If the main spring of a tool balancer breaks, this plunger must move outward and stop the drum against fixed pins. All radii are from the drum's axis. It slides radially through 6.2 mm holes in the spring case wall, 65 to 65.9 mm, and in a hollow screw, 75.4 to 76.8 mm. The screw's 7.9 mm cavity opens inward at 71.7 mm and holds a return spring of 6.4 mm inside diameter. The loaded main spring stays within 59.5 mm; broken, it spreads to the wall at 65 mm. The stop pins end at 78.5 mm and strike with an estimated 3.3 kN. One per unit, 8,000 units a year, lightly greased.

Two positions fix the length. At rest the foot stands at 60 mm, just clear of the loaded spring, and the tip at 77 mm, 1.5 mm inside the stop pins. A broken spring pushes the foot out to the wall at 65 mm. The tip then reaches 82 mm and overlaps a pin by 3.5 mm.

A collar 9 mm across and 0.8 mm thick does three jobs: it rests on the outside of the wall, carries the return spring, and meets the screw's rim after 5 mm.

The 6 mm stem is struck about 3.5 mm outside its guide. That gives 3,300 × 3.5 / 21.2 = 545 MPa in bending, so it is C45 hardened to 45 HRC, which yields above 1,000 MPa. Upsetting the collar from 6 mm wire saves turning the whole stem down from 9 mm bar.

CAD program (build123d, mm):

```python
"""Safety plunger. From 9 kg up the spring's outer coil stays clear of it; a slack or broken spring spreads and pushes it in front of the stop pins."""

from build123d import *

CUP_R = 65
CUP_T = 0.91
PLUNGER_D = 6
PLUNGER_TIP = 77
PLUNGER_STROKE = 5
COLLAR_D = 9
PLUNGER_FOOT, COLLAR_Z = CUP_R - PLUNGER_STROKE, (CUP_R + CUP_T, CUP_R + CUP_T + 0.8)


def outline(*corners):
    """A polygon; a third number rounds that corner."""
    with BuildSketch() as sketch:
        Polygon(*[c[:2] for c in corners], align=None)
        for x, y, radius in (c for c in corners if len(c) == 3):
            fillet(sketch.vertices().sort_by_distance((x, y, 0))[0], radius)
    return sketch.sketch


def turned(*profile, axis=Axis.Y):
    """A solid of revolution from (radius, place along the axis)."""
    with BuildPart() as part:
        with BuildSketch(Plane.XY if axis == Axis.Y else Plane.XZ):
            add(outline(*profile))
        revolve(axis=axis)
    return part.part


def safety_profile():
    r, collar = PLUNGER_D / 2, COLLAR_D / 2
    return [(0, PLUNGER_FOOT), (r - 0.3, PLUNGER_FOOT), (r, PLUNGER_FOOT + 0.3), (r, COLLAR_Z[0]), (collar, COLLAR_Z[0]), (collar, COLLAR_Z[1]),
            (r, COLLAR_Z[1]), (r, PLUNGER_TIP - 0.3), (r - 0.3, PLUNGER_TIP), (0, PLUNGER_TIP)]


result = turned(*safety_profile(), axis=Axis.Z)
```
